A drone's camera head, 136 mm wide and 103 mm in radius about its tilt axis, hangs in a fork that pans. Design the fork. Datum: x along the tilt axis, to port; z up the pan axis; mm.

The fork turns in a recess of radius 106 at z=79, 89 at z=108 and 85 at z=129. Two identical motor shafts bolt to it: one on top at z=120, one on the port arm's inner face at x=70. Each has a 44 flange, a 24×2 spigot, a 14 bore and three M3 screws on a 37 circle, 90° apart; the free quarter lies to port on top, and below on the port arm. The head arrives from below with its shaft fitted.

The starboard arm takes a 20 mm pivot pin with three 2.9 mm screws on a 37 circle, placed like the port arm's, and an M4 end-stop screw 36 from the axis, 45° up toward the tail. Three cables, 3, 3 and 2 thick, run from the top shaft's bore to the port one. Round covers, 100×1, each with four 2.2 mm screws on a 92 circle, close both arms outside.

A landing pulls with 100 N; motors peak at 0.7 N m. Outdoors, 40 yearly.

Stiffness and cable room matter more here than strength: 100 N over two arms is little. PA12, sintered in one piece, lets the cables run inside the walls.

The arms start at x=±70 and leave the head 2 mm a side. They are 14 mm thick and 112 mm wide. The bridge's underside, at z=106, clears the head by 3 mm. I turn the outline down to a cone, 102 mm in radius at the arms and 78 mm at the top, so it spins inside the recess.

A slot below the port seat lets the shaft's spigot slide in as the head comes up. The screws then go in from an 84 mm pocket in the arm's outer side. Its floor is 4 mm to port and 7 mm to starboard, where the end stop's insert sits.

A channel 9.4 mm wide leads the cables through the bridge and down the port arm. Pockets in bridge and arms save weight. The bridge's two open upward and would each hold 26 ml of spray, so a 4 mm hole through the 2.5 mm floor drains each.

The part in CadQuery (millimetres):

```python
"""Yoke."""

import math

import cadquery as cq

GLUE = 0.1
PLAY = 0.3  # round the covers, a side
CLEAR = {2.2: 2.5, 2.9: 3.2, 3: 3.4, 4: 4.5, 5: 5.5, 6: 6.6}  # clearance holes
PILOT = {2.2: 1.7, 2.9: 2.3}  # holes for thread-forming screws
CHEEK_X, CHEEK_R, CHEEK_POCKET, CHEEK_FLOOR, BRIDGE_Z = (70, 84), 56, 84, (74, -77), (106, 120)
CHEEK_COVER, CHEEK_PCD = (100, 1), 92
YOKE_CONE = [(77, 102), (106, 85), (120, 78)]  # z, radius
STOP_R = 36
STOP_ANGLE = 45
SHAFT_PCD = 37
SHAFT_SPIGOT = (24, 2)
SHAFT_BORE = 14
FAR = 3000


def block(x0, x1, y0, y1, z0, z1):
    """A box between those limits."""
    return (
        cq.Workplane("XY")
        .box(abs(x1 - x0), abs(y1 - y0), abs(z1 - z0), centered=False)
        .translate((min(x0, x1), min(y0, y1), min(z0, z1)))
    )


TILT_DRIVE = cq.Plane((CHEEK_X[0], 0, 0), (0, 0, 1), (-1, 0, 0))  # z looks out of the shaft's seat
PAN_DRIVE = cq.Plane((0, 0, BRIDGE_Z[1]), (-1, 0, 0), (0, 0, 1))
SHAFT_SCREWS = [(0, -SHAFT_PCD / 2), (SHAFT_PCD / 2, 0), (0, SHAFT_PCD / 2)]

(inner, outer), (low, top) = CHEEK_X, BRIDGE_Z
yoke = (
    cq.Workplane("YZ")
    .moveTo(CHEEK_R, 0)
    .lineTo(CHEEK_R, top)
    .lineTo(-CHEEK_R, top)
    .lineTo(-CHEEK_R, 0)
    .threePointArc((0, -CHEEK_R), (CHEEK_R, 0))
    .close()
    .extrude(outer, both=True)
    .faces("<X or >X")
    .edges("not >Z")
    .chamfer(3)
)
envelope = (
    cq.Workplane("XZ")
    .polyline([(0, -FAR), (YOKE_CONE[0][1], -FAR), *((r, z) for z, r in YOKE_CONE), (0, top)])
    .close()
    .revolve(360, (0, 0, 0), (0, 1, 0))
)
yoke = yoke.intersect(envelope).cut(block(-inner, inner, -FAR, FAR, -FAR, low))

for side, floor in zip((1, -1), CHEEK_FLOOR):
    pocket = cq.Workplane("YZ", origin=(floor, 0, 0)).circle(CHEEK_POCKET / 2).extrude(side * FAR)
    seat = (side * (outer - CHEEK_COVER[1]), 0, 0)
    cover = cq.Workplane("YZ", origin=seat).circle(CHEEK_COVER[0] / 2 + PLAY).extrude(side * 5)
    screws = (
        cq.Workplane("YZ", origin=seat)
        .polarArray(CHEEK_PCD / 2, 45, 360, 4)
        .circle(PILOT[2.2] / 2)
        .extrude(8, both=True)
    )
    yoke = yoke.cut(pocket).cut(cover).cut(screws)

yoke = yoke.cut(
    cq.Workplane("YZ", origin=(-outer, 0, 0)).circle((20 + GLUE) / 2).extrude(outer - inner + 1)
)
stop = math.radians(STOP_ANGLE)
yoke = yoke.cut(
    cq.Workplane("YZ", origin=(CHEEK_FLOOR[1], 0, 0))
    .moveTo(STOP_R * math.cos(stop), STOP_R * math.sin(stop))
    .circle(2.5)
    .extrude(8, both=True)
)
yoke = yoke.cut(
    cq.Workplane(cq.Plane((-outer, 0, 0), (0, 0, 1), (1, 0, 0)))
    .pushPoints(SHAFT_SCREWS)
    .circle(PILOT[2.9] / 2)
    .extrude(15, both=True)
)

for drive in (TILT_DRIVE, PAN_DRIVE):
    spigot = (
        cq.Workplane(drive)
        .workplane(offset=1)
        .circle((SHAFT_SPIGOT[0] + GLUE) / 2)
        .extrude(-(SHAFT_SPIGOT[1] + 1.2))
    )
    bore = cq.Workplane(drive).circle(SHAFT_BORE / 2).extrude(-11)
    screws = cq.Workplane(drive).pushPoints(SHAFT_SCREWS).circle(CLEAR[3] / 2).extrude(5, both=True)
    heads = cq.Workplane(drive).workplane(offset=-4).pushPoints(SHAFT_SCREWS).circle(6.6 / 2).extrude(-11)
    yoke = yoke.cut(spigot).cut(bore).cut(screws).cut(heads)

slot = (SHAFT_SPIGOT[0] + GLUE) / 2
yoke = yoke.cut(block(inner - 1, inner + SHAFT_SPIGOT[1] + 0.2, -slot, slot, -FAR, 0))  # the tilt shaft slides in from below
yoke = yoke.cut(block(0, 74, -4.7, 4.7, low + 2, top - 3))  # way for the cables
yoke = yoke.cut(block(inner + 2, 79.5, -4.7, 4.7, 30, low + 5))
for y in (-38, 38):
    yoke = yoke.cut(block(-48, 48, y - 12, y + 12, low + 2.5, top + 1))
    yoke = yoke.cut(cq.Workplane("XY", origin=(0, y, low - 1)).circle(2).extrude(4))  # lets spray run out
for side in (1, -1):  # pockets inside the cheeks
    for y in (-24, 24):
        yoke = yoke.cut(block(side * (inner - 1), side * (outer - 2.5), y - 16, y + 16, 54, 84))

result = yoke
```
